When a robot's elbow overruns, a 16 mm pin travelling on a 52.5 mm radius must be caught from either side, with up to 14 kN. This part holds the two rubber pads that it hits, each 17 × 17 mm in section and 14 mm thick at the pin, which should touch when the pin's centre is 44° from the part's middle. It stands on a reducer's flange (z 0), between a body of 42.5 mm radius and a housing wall of 62.5 mm radius, with the next link passing at z 24.5. Two M5 threads lie under the flange at 48 mm radius, 11.25° each side of the middle; they may hold the part but not take the blow. For that, the wall has a key 16 mm wide, reaching in to 54.5 mm radius, with 3.5 mm fillets at its root. 1,500 a year, indoors.

The blow has to reach the housing's key without loading the two screws. So the block straddles the key with a slot 16.16 mm wide: 0.08 mm of play a side, less than the screws have in their 5.5 mm holes. The key takes up the load before the screws are sheared.

I mill it from 42CrMo4 flat bar, harden it to 46 HRC and blacken it. The pin's position and the pads' 14 mm fix its length at 20° each side of the middle.

The outer side is flat, not curved to the wall. At the slot it lies about 58.6 mm from the axis, where the key's root fillets, which start at 57.9 mm, have already spread by about 0.08 mm. That is all of the play: sharp edges at the slot's mouth would meet the fillets before its sides meet the key. So both edges have a 1 mm chamfer over their full height, which starts at 57.6 mm, short of the fillets. The inner side follows a 43 mm radius and clears the reducer's body by 0.5 mm.

The block is 22.5 mm high, which leaves 2 mm to the passing link and backs the pads fully. Notches open toward the reducer sink the screw heads onto seats at 15 mm.

CAD program (FreeCAD, mm):

```python
"""Elbow stop block."""

import math
import FreeCAD as App
import Part
from FreeCAD import Vector

CLEAR = {3: 3.4, 4: 4.5, 5: 5.5, 6: 6.6, 8: 9, 12: 13.5}
SINK = {3: 6, 4: 8, 5: 9.5, 6: 11, 8: 15}  # counterbores


def polar(radius, angle, centre=(0, 0)):
    return centre[0] + radius * math.cos(math.radians(angle)), centre[1] + radius * math.sin(math.radians(angle))


def bolt_circle(pcd, count, start=0, centre=(0, 0)):
    return [polar(pcd / 2, start + 360 * k / count, centre) for k in range(count)]


def bar_end(r, half, corner):
    """The angle from the middle of a curved bar to the centres of its corners."""
    return half - math.degrees(corner / r)


def curved_bar(r, width, half, corner):
    """An outline along a circle, which reaches the angle half to both sides of +v. Outlines are lists of arcs (u, v, radius), anticlockwise, joined by tangents; a hollow arc has a negative radius."""
    left, right = ([(*polar(r + s * side * (width / 2 - corner) + 0.01, 90 + side * bar_end(r, half, corner)), corner) for s in (1, -1)] for side in (1, -1))
    return [(0, 0, r + width / 2), *left, (0, 0, width / 2 - r), *right]


def swung(spots, angle):
    """Places turned about the origin."""
    return [polar(v, angle + 90, polar(u, angle)) for u, v in spots]


PLAY = 0.04
STOP_3_R = 52.5
STOP_3_AT = 161.25
TRACK_D = 125
KEY_W = 16
BLOCK_HALF, BLOCK_H, BLOCK_SEAT, BLOCK_CORNER, KEYWAY_FLOOR = 20, 22.5, 15, 0.8, 53.5
BLOCK, BLOCK_HOLES = curved_bar(STOP_3_R, 19, BLOCK_HALF, BLOCK_CORNER)[1:], bolt_circle(96, 16, 15)[6:8]
BLOCK_SCREWS = swung(BLOCK_HOLES, 90 - STOP_3_AT)
BLOCK_NOTCHES = [[(u, v, SINK[5] / 2), (0.8 * u, 0.8 * v, SINK[5] / 2)] for u, v in BLOCK_SCREWS]  # for the screws' heads
KEYWAY_W = KEY_W + 4 * PLAY
KEYWAY_CHAMFER = 1  # at the slot's mouth, to clear the fillets at the key's root


def arcs_of(arcs):
    """Start, middle and end of each arc of an outline."""
    normals = [math.degrees(math.atan2(b[1] - a[1], b[0] - a[0]) - math.acos((a[2] - b[2]) / math.dist(a[:2], b[:2])))
               for a, b in zip(arcs, arcs[1:] + arcs[:1])]
    found = []
    for (u, v, r), enter, leave in zip(arcs, normals[-1:] + normals, normals):
        sweep = (leave - enter) % 360 if r > 0 else -((enter - leave) % 360)
        found.append([polar(r, enter + sweep * t, (u, v)) for t in (0, 0.5, 1)])
    return found


def outline(arcs, level):
    """The face of an outline."""
    bends = [[Vector(u, v, level) for u, v in arc] for arc in arcs_of(arcs)]
    edges = []
    for bend, following in zip(bends, bends[1:] + bends[:1]):
        edges += [Part.Arc(*bend).toShape(), Part.LineSegment(bend[2], following[0]).toShape()]
    return Part.Face(Part.Wire(edges))


def pad(arcs, start, end):
    """Extrudes an outline between two levels."""
    return outline(arcs, start).extrude(Vector(0, 0, end - start))


part = pad(BLOCK, 0, BLOCK_H)
keyway = Part.makeBox(KEYWAY_W, TRACK_D / 2 - KEYWAY_FLOOR, BLOCK_H + 14, Vector(-KEYWAY_W / 2, KEYWAY_FLOOR, -7))
part = part.cut(keyway)
mouth = [e for e in part.Edges
         if abs(e.BoundBox.ZLength - BLOCK_H) < 0.01
         and abs(e.CenterOfMass.x) < KEY_W / 2 + 1 and e.CenterOfMass.y > KEYWAY_FLOOR + 1]
part = part.makeChamfer(KEYWAY_CHAMFER, mouth)
for notch in BLOCK_NOTCHES:
    part = part.cut(pad(notch, BLOCK_SEAT, BLOCK_H))
for u, v in BLOCK_SCREWS:
    part = part.cut(Part.makeCylinder(CLEAR[5] / 2, BLOCK_SEAT, Vector(u, v, 0)))

result = part
Part.show(result)
```
